- Catches resist and solvent thrown from a spinning wafer and lets them run down into a cup. It lifts out by hand for washing.
- Datum: deck top, on the spindle axis.
- Cup: 300 mm bore down to a step 45 mm below the deck. The step reaches in to 288 mm; its outer corner has a 2 mm radius and its inner edge is rounded by 2 mm.
- Wafers: up to 200 mm, lying 13.5 or 20 mm below the deck, at up to 6,000 rpm. They are loaded from above with tweezers.
- Lid: flat underside 25 mm above the deck; keep 5 mm clear.
- Liquids: photoresist, PGMEA, isopropanol.
- Quantity: 100 a year.

Liquid leaves the wafer level, so the ring needs an upright skirt at wafer height and a roof that turns spray back. I make both in one piece of 1 mm 304, spun over a mandrel and polished so that resist wipes off. At 100 a year a mandrel costs far less than press tools.

The skirt is 296 mm outside. Its edge stands on the cup's step just where the corner radius begins, which centres it, and 2 mm of gap all round lets it lift out freely. The skirt rises past both wafer heights to about 7 mm above the deck.

From there a 30° cone leads in to a 260 mm mouth, leaving 30 mm round a 200 mm wafer for tweezers. The mouth is 18 mm above the deck, 7 mm under the lid. It is spun 2 mm further in and cut back to a clean edge.

The part in CadQuery (millimetres):

```python
"""Splash ring. As it lies on the mandrel: the mouth on z = 0, the skirt upward."""

import math
import cadquery as cq

SPUN_T, SPUN_R = 1, 2
CUP_STEP = 45
RING_D, RING_MOUTH_D, RING_RISE, RING_SLOPE = 296, 260, 18, 30

RING_FALL = math.tan(math.radians(RING_SLOPE))
RING_LIP = SPUN_T / math.cos(math.radians(RING_SLOPE))

# heights of the sharp corners between cone and skirt
outer_z = (RING_D - RING_MOUTH_D) / 2 * RING_FALL
inner_z = RING_LIP + ((RING_D - RING_MOUTH_D) / 2 - SPUN_T) * RING_FALL

ring = (
    cq.Workplane("XZ")
    .polyline([
        (RING_MOUTH_D / 2, 0),
        (RING_D / 2, outer_z),
        (RING_D / 2, RING_RISE + CUP_STEP),
        (RING_D / 2 - SPUN_T, RING_RISE + CUP_STEP),
        (RING_D / 2 - SPUN_T, inner_z),
        (RING_MOUTH_D / 2, RING_LIP),
    ])
    .close()
    .revolve(360, (0, 0, 0), (0, 1, 0))
)

# the bend: SPUN_R on the mandrel side, one sheet thickness more outside
ring = (
    ring.edges("%CIRCLE")
    .filter(lambda e: abs(e.Center().z - inner_z) < 0.01)
    .fillet(SPUN_R)
)
ring = (
    ring.edges("%CIRCLE")
    .filter(lambda e: abs(e.Center().z - outer_z) < 0.01)
    .fillet(SPUN_R + SPUN_T)
)

result = ring
```
